Design the strip that carries a hardened guide rail on the front of a gantry beam. The beam is a 140 mm square tube in mild steel, with 8 mm wall and 12 mm outer corner radius.

Take the rail's screw row as datum; it runs 63 mm from the beam's centre line. The rail is 2,500 mm long and 20 mm thick. Its back is flat from 13 mm inward of the row to 9 mm outward, and the inward edge is a ground heel. On the upper of the beam's two rails this heel is cut into rack teeth, whose tips are that edge; their pinion runs over the strip, 3.5 mm clear of the plane of the rail's back. It is held by 38 M6 screws at 66 mm pitch, which reach 6.4 mm past its back, and four 6 mm pins at 792 mm pitch, which reach 9 mm past it, both rows centred on the length.

A roller can press the rail inward, toward the beam's centre, with 5.5 kN in an overrun. Two rails must end up parallel along the whole beam. Leave the beam's wall undrilled. 120 a year.

A tube's face is neither flat nor straight enough for a ground rail, so a strip is welded on and machined in place. S235 flat bar suits the weld to the tube.

The strip is 30 mm wide, from 24 mm inward of the screw row to 6 mm outward. The outer edge lies over the tube's corner radius and takes a flare weld; the inner edge takes a fillet weld.

The seat is 12 mm thick. M6 threads 8 mm deep hold the 6.4 mm of screw, and the full bore ends at 9.6 mm. A drill's 118° point goes 1.5 mm deeper there, and 1.8 mm in the pin holes, so at least 0.6 mm remains above the beam.

Inward of the rail's heel stands a shoulder 2 mm high, which leaves 1.5 mm under the pinion. It takes the roller's push, so the screws don't work in shear, and it sets the rail's line. A groove 2.5 × 0.5 mm at its foot gives the grinding wheel room to run out.

After welding and stress relief, both strips are milled in one set-up and then ground, which makes the shoulders parallel.

The part in CadQuery (millimetres):

```python
"""Rail seat."""

import cadquery as cq

CORE = {4: 3.3, 5: 4.2, 6: 5, 8: 6.8, 12: 10.2, 16: 14}
RAIL_L = 2500  # rails and seats are each one length, milled in one pass
RAIL_HEEL = 13
RAIL_SCREWS = (66, 1, 38, 1)
RAIL_DOWELS, RAIL_DOWEL = (792, 1, 4, 1), 6
SEAT_W, SEAT_T, SEAT_Y = 30, 12, -9  # a fillet weld along the inner edge, a flare weld along the outer
SHOULDER_H = 2  # the rail's ground heel bears on it, which sets the gauge
RELIEF_W, RELIEF_D = 2.5, 0.5  # at the foot of each ground shoulder
SEAT_TAP, SEAT_CORE = 8, 9.6  # blind, so that the drill stays out of the beam

profile = [
    (SEAT_Y - SEAT_W / 2, 0),
    (SEAT_Y + SEAT_W / 2, 0),
    (SEAT_Y + SEAT_W / 2, SEAT_T),
    (-RAIL_HEEL + RELIEF_W, SEAT_T),
    (-RAIL_HEEL + RELIEF_W, SEAT_T - RELIEF_D),
    (-RAIL_HEEL, SEAT_T - RELIEF_D),
    (-RAIL_HEEL, SEAT_T + SHOULDER_H),
    (SEAT_Y - SEAT_W / 2, SEAT_T + SHOULDER_H),
]

result = (
    cq.Workplane("YZ")
    .polyline(profile)
    .close()
    .extrude(RAIL_L / 2, both=True)
    .copyWorkplane(cq.Workplane("XY", origin=(0, 0, SEAT_T)))
    .rarray(*RAIL_SCREWS)
    .cboreHole(CORE[6], 6, SEAT_TAP, SEAT_CORE)
    .copyWorkplane(cq.Workplane("XY", origin=(0, 0, SEAT_T)))
    .rarray(*RAIL_DOWELS)
    .hole(RAIL_DOWEL, SEAT_CORE)
)
```
